This is the last full section of a drone's left wing, 204 long, between the middle section and the tip.

Datum: axis of the wing's carbon tube at the inboard face; x forward, y outboard, z up.
- Aerofoil, inboard to outboard: chord 227 to 215, thickness 24 to 21.5, camber 3.6 to 3%, incidence 1.9 to 1°. Nose at x 40, z -4.6, then x 36.5, z -2.8.
- A 10 mm tube runs straight through and must stay free to slide.
- Alignment dowels, 1.75 thick, enter the inboard face at x -109, z -3.5 and x -37, z 3.5.
- The aileron swings ±35° about a line from x -130, z -4.9 to x -123, z -1.2. Its nose radius is 6.6, then 6.1.
- A servo cover lies flush underneath, centred near x -42, y 75: 44 wide, 1.2 thick, 72 straight with pointed ends to 125. Its M3 screws are 107 apart.
- Lift: 15 N here, and 7 N from the tip.
- 50 a year.

The tube takes the bending but no twist, as it is round and free in its bore. So the shell has to hold its shape, pass 22 N into the tube and carry the twist inboard. With the lift as far aft as mid-chord, 73 behind the tube, that is 22 x 73 = 1600 N mm. The closed nose ahead of the tube's web, about 600 mm² in section, could take it alone at 1600 / (2 x 600 x 0.6) = 2.2 MPa. A skin of 0.6 in foamed PLA does that if it cannot buckle. Four upright webs divide it into narrow strips, one of them on the tube's line.

The tube runs in a 10.3 bore with a thin sleeve. At both end faces the wall thickens to 1.8 and the sleeve gets a collar, which gives the glue some area. Each dowel has a post from skin to skin.

The rear is cut as a round cove, 0.8 clear of the aileron's nose.

The servo opening cuts one web, so only its upper strip, 6 high, runs on above it. A doubler round the opening forms the ledge for the cover, with two bosses for threaded inserts.

It prints span upright on its inboard face, and the opening's pointed end closes without support.

The part in FreeCAD (millimetres):

```python
"""Left wing outer, drawn where it sits in the aircraft: the brief's datum lies at x 745, y 667, z 170.5, with the axes the same way."""

import FreeCAD as App
import Part
from FreeCAD import Vector
from math import atan2, copysign, cos, pi, radians, sin, sqrt, tan

SKIN = 0.6
RIB = 0.9
PLATE = 1.2
RIM = 1.8  # sills, bulkheads, posts and webs that carry load
LIP = 1.8  # glue land round the ends of a wing section
PLAY = 0.3  # on diameter, round carbon that slides in
SEAM = 0.25  # round canopy, hatch and covers
ROOF = 1.2  # rise over run of every roof that prints without support
WING_X = 795
WING_Z = 161
DIHEDRAL = 0.5
NOSE_SWEEP = 1
ROOT_FOIL = (260, 0.05, 0.12, 4)  # NACA 5412
TIP_FOIL = (215, 0.03, 0.10, 1)  # NACA 3410
EDGE = 1.0  # thickness of trailing edges
ROOT_Y = 100  # the fuselage's root faces
WING_JOINTS = (115, 259, 463, 667, 871)
MOTOR_Y = WING_JOINTS[1]
TIP_Y = WING_JOINTS[-1]
MAIN_SPARS = ((730, 169), (663, 166))  # x, z
OUTER_SPAR = (745, 170.5)
OUTER_D = 10
PIN_L = 12
PIN_HOLE = 2
SKIN_WEBS, STRINGER = (636, 685, 708), 6  # webs keep the wing's skin from buckling
WING_PIN_AT = ((SKIN_WEBS[0], 167), (SKIN_WEBS[2], 174))
WING_HINGE_X = 601
HINGE_SWEEP = 2
COVE_GAP = 0.8
AILERON = (585, 735, 870)
LINK_L = 80
HORN_INSET = 3.6
SERVO_W = 11.5
SERVO_OFFSET = 5.5
BAY_W, BAY_LEDGE, BAY_SCREW = 44, 3, 17.5
AILERON_BAY = (72, 6)
INSERT_D = 4
INSERT_L = 4


FOIL_STEPS = 16
CHORDWISE = [(1 - cos(0.93 * pi * k / FOIL_STEPS)) / (1 - cos(0.93 * pi)) for k in range(-FOIL_STEPS, FOIL_STEPS + 1)]


def aerofoil(nose, chord, camber, thickness, incidence):
    """Points of a NACA four-digit section with its camber at 40%: from the trailing edge over the top and back along the underside."""
    points = []
    for k, s in enumerate(CHORDWISE):
        half = 5 * thickness * chord * (0.2969 * sqrt(s) - 0.126 * s - 0.3516 * s**2 + 0.2843 * s**3 - 0.1036 * s**4) + EDGE / 2 * s
        middle = camber * chord * (1 - ((s - 0.4) / (0.4 if s < 0.4 else 0.6)) ** 2)
        points.append(nose + Vector(-s * chord, 0, middle + copysign(half, FOIL_STEPS - k) - s * chord * tan(radians(incidence))))
    return points


TIP_X, TIP_Z = WING_X - (TIP_Y - ROOT_Y) * tan(radians(NOSE_SWEEP)), WING_Z + (TIP_Y - ROOT_Y) * tan(radians(DIHEDRAL))
WING = (aerofoil(Vector(WING_X, ROOT_Y, WING_Z), *ROOT_FOIL), aerofoil(Vector(TIP_X, TIP_Y, TIP_Z), *TIP_FOIL))


def section(panel, y):
    root, tip = panel
    return [a + (b - a) * ((y - root[0].y) / (tip[0].y - root[0].y)) for a, b in zip(root, tip)]


def inside(points, inset):
    """The section within a wall. It ends short of the trailing edge."""
    if not inset:
        return points
    moved = []
    for k in range(1, len(points) - 1):
        along = (points[k + 1] - points[k - 1]).normalize()
        room = 0.35 * abs(points[k].z - points[-1 - k].z)
        moved.append(points[k] + Vector(along.z * inset, 0, -copysign(min(abs(along.x) * inset, room), along.x)))
    return moved


def spline(points):
    curve = Part.BSplineCurve()
    curve.interpolate(Points=points, Parameters=[float(k) for k in range(len(points))])
    return curve


def outline(points):
    return Part.Wire([spline(points).toShape(), Part.LineSegment(points[-1], points[0]).toShape()])


def straight(panel, stations):
    """A ruled length of a panel through stations (y, inset)."""
    return Part.makeLoft([outline(inside(section(panel, y), inset)) for y, inset in stations], True, True)


def heights(panel, x, y):
    """Underside and top of a panel at a place."""
    curve, found = spline(section(panel, y)), []
    for tail in (2.0 * FOIL_STEPS, 0.0):
        nose = float(FOIL_STEPS)
        for _ in range(30):
            middle = (nose + tail) / 2
            point = curve.value(middle)
            nose, tail = (middle, tail) if point.x > x else (nose, middle)
        found.append(point.z)
    return found


def prism(points, way):
    return Part.Face(Part.makePolygon([*points, points[0]])).extrude(way)


def turned(x, z, profile):
    """A solid of revolution along y, from rows of radius and y."""
    points = [Vector(x + r, y, z) for r, y in profile]
    return Part.Face(Part.makePolygon([*points, points[0]])).revolve(Vector(x, 0, z), Vector(0, 1, 0), 360)


def lozenge(wide, long, z, grow=0.0):
    """A slot along y with gabled ends, at height z."""
    half, side = wide / 2 + grow, long / 2 + grow * (sqrt(1 + ROOF**2) - ROOF)
    corners = [(half, -side), (half, side), (0, side + half * ROOF), (-half, side), (-half, -side), (0, -side - half * ROOF)]
    return [Vector(x, y, z) for x, y in corners]


class Hinge:
    """A hinge line midway between the skins of a panel, with the radius and slope of the round nose on it."""

    def __init__(self, panel, *ends):
        self.ends = []
        for x, y in ends:
            low, high = heights(panel, x, y)
            slope = atan2(sum(heights(panel, x + 5, y)) - sum(heights(panel, x - 5, y)), 20)
            self.ends.append((Vector(x, y, round((low + high) / 2, 2)), (high - low) / 2 * cos(slope), round(slope, 4)))
        self.axis = (self.ends[1][0] - self.ends[0][0]).normalize()

    def nose(self, y):
        share = (y - self.ends[0][0].y) / (self.ends[1][0].y - self.ends[0][0].y)
        centre, radius, slope = (a + (b - a) * share for a, b in zip(*self.ends))
        return centre, radius, Vector(cos(slope), 0, sin(slope)), Vector(-sin(slope), 0, cos(slope))

    def at(self, y):
        return self.nose(y)[0]

    def cove(self, y0, y1, grow=0.0):
        """The room that the surface swings in."""
        wires = []
        for y in (y0, y1):
            centre, radius, ahead, up = self.nose(y)
            reach = radius + COVE_GAP + grow
            high = radius - SKIN - 2 * grow
            lip = sqrt(reach**2 - high**2)
            top, under = (centre + ahead * lip + up * (way * high) for way in (1, -1))
            corners = [top, top + Vector(0, 0, 20), top + Vector(-95, 0, 20), under + Vector(-95, 0, -25), under + Vector(0, 0, -25), under]
            lines = [Part.LineSegment(a, b).toShape() for a, b in zip(corners, corners[1:])]
            wires.append(Part.Wire([*lines, Part.Arc(under, centre + ahead * reach, top).toShape()]))
        return Part.makeLoft(wires, True, True)


WING_HINGE = Hinge(WING, (WING_HINGE_X, MOTOR_Y), (WING_HINGE_X + (TIP_Y - MOTOR_Y) * tan(radians(HINGE_SWEEP)), TIP_Y))


def bay_place(y, bay):
    """Place of the bay for a servo that lies on a cover flush with the wing's underside."""
    centre, axis = WING_HINGE.at(y), WING_HINGE.axis
    rear, front = (Vector(x, y, heights(WING, x, y)[0]) for x in [centre.x + LINK_L + SERVO_OFFSET + way * BAY_W / 3 for way in (-1, 1)])
    up = (front - rear).cross(axis).normalize()
    drop = (centre - rear).dot(up) - PLATE - SERVO_W / 2
    hinge = App.Placement(centre, App.Rotation(axis.cross(up), axis, up, "ZXY"))
    offset = Vector(sqrt(LINK_L**2 - drop**2) + SERVO_OFFSET, bay[1], -drop - SERVO_W / 2 - PLATE)
    return hinge * App.Placement(offset, App.Rotation())


def bay_screws(bay):
    return [(0, way * (bay[0] / 2 + BAY_SCREW)) for way in (-1, 1)]


def panel_room(panel, y0, y1):
    """The room in a length of wing or stabiliser, with a land at each end."""
    return straight(panel, [(y0 - 1, LIP), (y0 + RIB, LIP), (y0 + RIB + LIP, SKIN), (y1 - RIB - LIP, SKIN), (y1 - RIB, LIP), (y1 + 1, LIP)])


def web(x, y0, y1, wall=SKIN):
    return Part.makeBox(wall, y1 - y0 + 4, 300, Vector(x - wall / 2, y0 - 2, -50))


def bay_web(x, y0, y1, place, bay):
    """A web over a servo bay, where only its upper stringer runs on."""
    start, end = place.Base.y - bay[0] / 2 - BAY_SCREW, place.Base.y + bay[0] / 2 + BAY_LEDGE
    low, high = heights(WING, x, end)
    gap = [(start, low - 2), (end + (high - STRINGER - low + 2) * ROOF, low - 2), (end, high - STRINGER), (start, high - STRINGER)]
    return web(x, y0, y1).cut(prism([Vector(x - SKIN, y, z) for y, z in gap], Vector(2 * SKIN, 0, 0)))


def pin_sleeve(x, y, z):
    """Sleeve for a dowel of a wing joint. Its cone grows out of the web."""
    r, end = PIN_HOLE / 2 + PLATE, y + PIN_L / 2 + PLATE
    return turned(x, z, [(0, y - 2), (r, y - 2), (r, end), (0.2, end + r * ROOF), (0, end + r * ROOF)])


def pin_post(x, y, z):
    """Each dowel has a post from skin to skin."""
    return prism(lozenge(RIM, PIN_L, -30), Vector(0, 0, 60)).translated(Vector(x, y, z))


def spar_collar(y):
    """At a joint, the spar's sleeve has a collar for the glue."""
    x, z = OUTER_SPAR
    bore, long = (OUTER_D + PLAY) / 2, RIB + LIP * ROOF
    return turned(x, z, [(0, y - long), (bore, y - long), (bore + LIP, y - RIB), (bore + LIP, y + RIB), (bore, y + long), (0, y + long)])


def outer_spar(y0, y1, wall=0.0):
    x, z = OUTER_SPAR
    return Part.makeCylinder((OUTER_D + PLAY) / 2 + wall, y1 - y0 + 10, Vector(x, y0 - 5, z), Vector(0, 1, 0))


def bay_frame(place, bay):
    """The doubler and the two screw bosses round a bay."""
    pad = prism(lozenge(BAY_W, bay[0], -1, LIP), Vector(0, 0, 1 + 2 * PLATE))
    bosses = [Part.makeCone(4 + 7 * ROOF, 4, PLATE + INSERT_L + 1.8, Vector(x, y, -0.8)) for x, y in bay_screws(bay)]
    return pad.fuse(bosses).removeSplitter().transformed(place.toMatrix())


def bay_opening(place, bay):
    cover = prism(lozenge(BAY_W, bay[0], PLATE - 5, SEAM), Vector(0, 0, 5))
    well = prism(lozenge(BAY_W - 2 * BAY_LEDGE, bay[0] - 20, 0), Vector(0, 0, 8))
    screws = [Part.makeCylinder(INSERT_D / 2, 8, Vector(x, y, 0)) for x, y in bay_screws(bay)]
    return cover.fuse([well, *screws]).removeSplitter().transformed(place.toMatrix())


y0, y1 = WING_JOINTS[3:5]
bay = bay_place(AILERON[1] + HORN_INSET, AILERON_BAY)
pins = [(x, y0, z) for x, z in WING_PIN_AT]

room = panel_room(WING, y0, y1)
room = room.cut([web(MAIN_SPARS[1][0], y0, y1), web(SKIN_WEBS[0], y0, y1), bay_web(SKIN_WEBS[2], y0, y1, bay, AILERON_BAY), *[pin_sleeve(*pin) for pin in pins]])
room = room.cut([web(OUTER_SPAR[0], y0, y1), outer_spar(y0, y1, SKIN), WING_HINGE.cove(y0 - 2, y1 + 2, SKIN)])
room = room.cut([*[pin_post(*pin) for pin in pins], spar_collar(y0), spar_collar(y1)])
room = room.cut(bay_frame(bay, AILERON_BAY))

wing = straight(WING, [(y0, 0), (y1, 0)])
wing = wing.cut(room)
wing = wing.cut([Part.makeCylinder(PIN_HOLE / 2, PIN_L + 1.2, Vector(x, y - PIN_L / 2 - 0.6, z), Vector(0, 1, 0)) for x, y, z in pins])
wing = wing.cut([outer_spar(y0, y1), WING_HINGE.cove(y0 - 2, y1 + 2)])
wing = wing.cut(bay_opening(bay, AILERON_BAY))

result = wing.removeSplitter()
Part.show(result)
```
